The front wall of a robot's elbow has an opening just ahead of a fast belt pulley, which must be closed against fingers and spatter. All positions are across and below the forearm's axis. The opening is a triangle with corners at (22, 86), (64, 80) and (22, 122) mm, rounded to a radius of 6.5 mm, in a flat machined face with M4 threads at (13, 95), (13, 133) and (94, 64). Above it the round elbow housing reaches 75 mm from the axis, and the forearm turns 39 mm in front of the face. The user's own hoses pass at the side and need something to be tied to, 125 to 145 mm across and about 55 mm down. We fit 300 a year.

Everything asked for lies in one plane, so a flat blank does it: S235, laser cut, tapped and powder coated, with no bend.

The lower part covers the triangle and overlaps it by about 4 mm at the closest point. Its upper edge steps round the elbow housing and stays clear of it. Three screws hold it at the given threads.

From the upper corner an ear, 10 to 12 mm wide, runs out to 152 mm across. It carries an M4 thread at 128 mm, whose screw takes the hose tie, and a Ø3.5 hole at 143 mm. The thread sets the thickness: 4 mm gives it more than five turns without a nut. Plate and screw heads together stand about 8 mm out, far from the turning forearm.

The model, in OpenSCAD:

```openscad
// Front guard. The origin is on the forearm's axis; x runs across and y up, so what lies below the axis has a negative y.

$fn = 96;
eps = 0.01;

CLEAR_4 = 4.5;

GUARD_SCREWS = [[13, -95], [13, -133], [94, -64]];

t = 4;
corners = [
    [6, -88], [34, -79], [62, -59], [78, -50], [152, -50],
    [152, -60], [112, -62], [111, -74], [25, -142], [6, -140]
];
holes = [[CLEAR_4, GUARD_SCREWS], [3.5, [[143, -55]]]];  // (diameter, spots)
threads = [[4, [[128, -55.5]]]];  // (size, spots), drilled and tapped afterwards
rounding = 2;

// Rounds the outer and the inner corners of a flat outline.
module rounded(r) {
    offset(r = -r) offset(r = 2 * r) offset(delta = -r) children();
}

// A laser-cut blank on z = 0.
difference() {
    linear_extrude(height = t)
        rounded(rounding) polygon(corners);

    for (hole = concat(holes, threads), spot = hole[1])
        translate([spot[0], spot[1], -eps])
            cylinder(d = hole[0], h = t + 2 * eps);
}
```
